This is the left side of a carried paint case whose lid props up as an easel; positions are from the hinge end and the underside, the lid closes on it at 110 mm, and the drawer fronts stop against its far end at 340 mm. It joins a 10 mm end wall reaching 6 mm past its inner face, 3 mm floors with undersides at 4 and 78 mm (entering 2.8 mm), a 5 mm drawer runner at 40 mm (entering 3 mm), and a handle rail from 78 mm up, whose 5 mm tongue enters 6 mm, lies 5 to 10 mm from the far end and pulls outwards with 60 N. It also takes a flanged M4 x 8 insert for the lid's prop at 46/97 mm inside, 2.2 x 6.5 mm latch screws outside at 311.2 mm, heights 15.5, 25.5, 53.5 and 63.5, and a foot screw underneath at 332 mm; 20,000 a year.

The wall is a 340 x 110 x 10 mm beech board, planed, routed and drilled in a jig, with its grain along the length.

Ten millimetres lets every joint be cut into it. The end wall's rebate is 6 mm deep and leaves a 4 mm lip that hides the end grain. The floor and runner grooves are 3 mm deep, 0.2 mm wider than what they hold, and run straight through.

The handle rail's tongue gets a housing 5.2 mm wide and 6 mm deep. It stops 2.6 mm below the rail, where the cutter's round end lies clear of the tongue's square corner. The 4.9 mm of wood beyond it takes the pull in shear along the grain: 60 N / (4.9 x 32 mm) = 0.4 MPa.

The insert's hole is 6.5 mm across and 7.3 mm deep, so 2.7 mm of wood closes it outside. Small screws get 1.6 x 6.2 mm pilot holes.

The model, in FreeCAD:

```python
"""Left wall. x runs from the middle of its length toward the handle rail, so the hinge end is at x = -170; y runs up from its underside."""

import FreeCAD as App
import Part
from FreeCAD import Vector

LENGTH = 340
HEIGHT = 110
WALL, LIP = 10, 4  # a rebate leaves a lip
PLY, GROOVE, FIT = 3, 3, 0.2  # plywood, depth and play of its grooves
BOTTOM_Z, FLOOR_Z = 4, 78  # undersides of the bottom and the upper floor
RUNNER_T = 5
TONGUE = 5  # the handle rail's ends are housed in the side walls, against the handle's pull
RAIL_H = HEIGHT - FLOOR_Z
FRONT_H, FRONT_T, DRAWER_PITCH = 37, 8, 38
DRAWER_H = 32
DRAWER_ZS = [BOTTOM_Z + PLY + k * DRAWER_PITCH for k in (0, 1)]
FRONT_DROP = FRONT_H - DRAWER_H  # the front hangs below the drawer and hides its runner
RUNNER_Z = DRAWER_ZS[1] - RUNNER_T
FRONT_MID = FRONT_H / 2 - FRONT_DROP  # above the drawer's underside
PIVOT_Y = 46
PIVOT_Z = 97
INSERT_HOLE = (6.5, 7.3)
LOOP_L = 22
LOOP_REACH = 8
LATCH_DRAW = 0.3  # a shut loop is stretched by so much
CORNER_EYE = 2
LATCH_SCREWS = [(-5, -20.5), (5, -20.5)]
LATCH_SPAN = LOOP_L - LOOP_REACH + LATCH_DRAW  # from the loop's eye to the lever's pivot
DRAWER_LATCH_Y = LENGTH + FRONT_T - CORNER_EYE - LATCH_SPAN
REAR_FOOT_Y = 332
PILOT = (1.6, 6.2)


def groove(y, width, face, depth):
    """A cut along the grain in a board's inner face."""
    return Part.makeBox(2 * LENGTH, width, depth, Vector(-LENGTH, y, face - depth))


def housing(x, width, face, depth):
    """A cut across the grain in a board's inner face."""
    return Part.makeBox(width, 2 * HEIGHT, depth, Vector(x - width / 2, -HEIGHT, face - depth))


def pilots(points, direction, size=PILOT):
    """Blind holes for wood screws and inserts."""
    return [Part.makeCylinder(size[0] / 2, size[1], point, direction) for point in points]


hand = 1

# boards lie flat: grain along x, outer face on z = 0
wall = Part.makeBox(LENGTH, HEIGHT, WALL, Vector(-LENGTH / 2, 0, 0))
for z, thick in ((BOTTOM_Z, PLY), (RUNNER_Z, RUNNER_T), (FLOOR_Z, PLY)):
    wall = wall.cut(groove(z, thick + FIT, WALL, GROOVE))
wall = wall.cut(housing(-hand * (LENGTH - WALL) / 2, WALL, WALL, WALL - LIP))

# housing for the handle rail's tongue
tongue_x = hand * (LENGTH / 2 - WALL + TONGUE / 2)
tongue_r = (TONGUE + FIT) / 2
top_left = Vector(tongue_x - tongue_r, HEIGHT + RAIL_H, LIP)
low_left = Vector(tongue_x - tongue_r, HEIGHT - RAIL_H, LIP)
lowest = Vector(tongue_x, HEIGHT - RAIL_H - tongue_r, LIP)
low_right = Vector(tongue_x + tongue_r, HEIGHT - RAIL_H, LIP)
top_right = Vector(tongue_x + tongue_r, HEIGHT + RAIL_H, LIP)
tongue_outline = Part.Wire([
    Part.LineSegment(top_left, low_left).toShape(),
    Part.Arc(low_left, lowest, low_right).toShape(),
    Part.LineSegment(low_right, top_right).toShape(),
    Part.LineSegment(top_right, top_left).toShape(),
])
tongue_housing = Part.Face(tongue_outline).extrude(Vector(0, 0, WALL))
wall = wall.cut(tongue_housing)

latch_points = [
    Vector(hand * (DRAWER_LATCH_Y + y - LENGTH / 2), z + FRONT_MID + x, 0) for z in DRAWER_ZS for x, y in LATCH_SCREWS
]
pivot_point = Vector(hand * (PIVOT_Y - LENGTH / 2), PIVOT_Z, WALL)
foot_point = Vector(hand * (REAR_FOOT_Y - LENGTH / 2), 0, WALL / 2)
holes = (
    pilots(latch_points, Vector(0, 0, 1))
    + pilots([pivot_point], Vector(0, 0, -1), INSERT_HOLE)
    + pilots([foot_point], Vector(0, 1, 0))
)
for hole in holes:
    wall = wall.cut(hole)

result = wall.removeSplitter()
Part.show(result)
```
